This piece is the gas-side half of a pressure-sensing capsule. Heights count from the plane of the sensing foil, up positive.

- The foil (alloy 625, 0.025 mm) lies on top. It must be free over 45 mm, and is welded at 52 mm diameter together with an alloy 625 ring above it.
- The inlet tube, 12.7 mm outside and 10.3 mm inside, comes up the axis and ends at -2.4. The joint must be gas-tight.
- A baffle, 40 mm across and 0.5 mm thick, has six tabs reaching 44.8 mm. Its top belongs at -0.6, with 0.5 mm for gas beneath it and a free passage round its edge.
- A fixed plate at -8 must not be touched.

The gas holds chlorine or hydrogen fluoride, from vacuum up to 310 kPa absolute. The capsule is baked at 250 °C. Any distortion of the rim changes the foil's tension. We need 4,000 a year.

The foil's tension must survive baking, so the body is the foil's own alloy, 625, which also stands the gas. It is turned, with every step open to one end.

From the top, a 45 mm recess 1.1 mm deep forms the ledge for the baffle's tabs, which overlap it by 1.15 mm. Inside that, a 42.5 mm recess goes down to 1.6 mm. It gives the 0.5 mm gas gap and leaves 1.25 mm round the baffle's edge.

The tube enters a 12.8 mm bore from below and stops under a 0.8 mm lip with the tube's own 10.3 mm bore. Lip and tube end are melted together from inside, below the baffle, so no crevice faces the gas.

The body is 7 mm high, which keeps 1 mm of air over the plate and leaves a 5.4 mm floor. With gas at 310 kPa above and air below, that bends at about 1.24 × 0.21 × (21.25/5.4)² = 4 MPa, roughly double at the central hole. The 3.5 mm wide land is lapped after tube and baffle are welded.

CAD program (FreeCAD, mm):

```python
"""Lower body. Its top is the diaphragm's plane. The tube stops under a lip, and is welded to it inside the bore, clear of the baffle."""

import FreeCAD as App
import Part
from FreeCAD import Vector

TUBE_D, TUBE_WALL, TUBE_SEAT = 12.7, 1.2, 12.8
SENSOR_D = 52
FREE_D = 45
LOWER_H = 7
WELD_LIP = 0.8
BAFFLE_T = 0.5
BAFFLE_ABOVE = 0.6
BAFFLE_BELOW = 0.5
PLENUM_D = 42.5
TUBE_BORE = TUBE_D - 2 * TUBE_WALL
PLENUM_DEPTH = BAFFLE_ABOVE + BAFFLE_T + BAFFLE_BELOW
TOP = Vector(0, 0, 0)
DOWN = Vector(0, 0, -1)

body = Part.makeCylinder(SENSOR_D / 2, LOWER_H, TOP, DOWN)
body = body.cut(Part.makeCylinder(FREE_D / 2, BAFFLE_ABOVE + BAFFLE_T, TOP, DOWN))
body = body.cut(Part.makeCylinder(PLENUM_D / 2, PLENUM_DEPTH, TOP, DOWN))
body = body.cut(Part.makeCylinder(TUBE_BORE / 2, LOWER_H, TOP, DOWN))
seat_top = Vector(0, 0, -PLENUM_DEPTH - WELD_LIP)
body = body.cut(Part.makeCylinder(TUBE_SEAT / 2, LOWER_H, seat_top, DOWN))

result = body.removeSplitter()
Part.show(result)
```
